When a spraying drone is folded for the road, this part catches a front arm's carbon tube, 55 mm in diameter, and keeps it from swinging out. From the parked tube's axis, the support's flat seat, 40 wide across the tube, lies 44 mm behind, with two lips 65.6 apart along the tube. A rubber buffer, 20 across and 15 high, stands between this part and the tube, and its M6 stud passes through into the support. The arm is pushed in and pulled out by hand; at 0.5 g it pulls outward with about 110 N. The tube mustn't be scratched. Make 240 a year, for outdoor use.

A one-piece spring does the job without a latch: a U of 1.5 mm spring steel, cut by laser, bent and coated so that it doesn't mark the carbon. The thickness fills what the buffer leaves, 44 - 27.5 - 15 = 1.5 mm. At 65 wide it lies between the lips and can't turn on its single 6.6 mm hole.

The legs stand 1 mm clear of the tube, then bend inward to crests 5.5 mm inside its width, 19.2 past its axis. Ramps of 30 degrees lead in and out.

Each leg is a cantilever about 62.5 mm long, on a web that overhangs the seat by 29.25 - 20 = 9.25 mm and bends with it. Opening it 5.5 mm takes 205,000 x 18.3 x 5.5 / (62.5² x (62.5 / 3 + 9.25)) = about 175 N and stresses it to about 450 MPa, which spring steel bears. With friction of 0.2 on the coating I estimate 135 N to pull the tube out, 25 N more than the arm's 110 N. Crests only 3.5 mm inside the tube's width would hold about 90 N, 20 N short, and could let the arm go at 0.5 g. Friction decides much of that, so the first clip must be tried.

The part in CadQuery (millimetres):

```python
"""Stay clip."""

import math
import cadquery as cq

CLEAR = {3: 3.4, 4: 4.5, 5: 5.5, 6: 6.6, 8: 8.4, 10: 10.5}
TUBE_D = 55
STAY_BUFFER = (20, 15, 18)
SNAP_W, SNAP_T, SNAP_R, SNAP_CREST, SNAP_RAMP = 65, 1.5, 6, (21.7, 19.2), 30
SNAP_BACK, SNAP_SIDE = -TUBE_D / 2 - STAY_BUFFER[1] - SNAP_T, TUBE_D / 2 + 1 + SNAP_T / 2
SNAP_RUN = (SNAP_SIDE - SNAP_CREST[0]) / math.tan(math.radians(SNAP_RAMP))

# Half the sheet's section: sharp corners on its outer and inner faces, from the back to the tip
ramp = math.radians(SNAP_RAMP)
half_t = SNAP_T / 2
bend_z, tip_z = SNAP_CREST[1] - SNAP_RUN, SNAP_CREST[1] + SNAP_RUN
outer, inner = (
    [
        (SNAP_SIDE + s, SNAP_BACK + half_t - s),
        (SNAP_SIDE + s, bend_z + s * math.tan(ramp / 2)),
        (SNAP_CREST[0] + s / math.cos(ramp), SNAP_CREST[1]),
        (SNAP_SIDE + s * math.cos(ramp), tip_z - s * math.sin(ramp)),
    ]
    for s in (half_t, -half_t)
)
half = outer + inner[::-1]


def corners(points):
    """A test for the bend edges at these (y, z) corners, on both sides of the clip."""
    return lambda e: any(
        math.hypot(abs(e.Center().y) - y, e.Center().z - z) < 0.01 for y, z in points
    )


# The crest bends the other way, so its inside radius is on the outer face
clip = (
    cq.Workplane("YZ")
    .polyline(half + [(-y, z) for y, z in reversed(half)])
    .close()
    .extrude(SNAP_W / 2, both=True)
    .edges("|X")
    .filter(corners([inner[0], inner[1], outer[2]]))
    .fillet(SNAP_R)
    .edges("|X")
    .filter(corners([outer[0], outer[1], inner[2]]))
    .fillet(SNAP_R + SNAP_T)
)

screw_hole = (
    cq.Workplane("XY", origin=(0, 0, SNAP_BACK))
    .circle(CLEAR[6] / 2)
    .extrude(SNAP_T)
)

result = clip.cut(screw_hole)
```
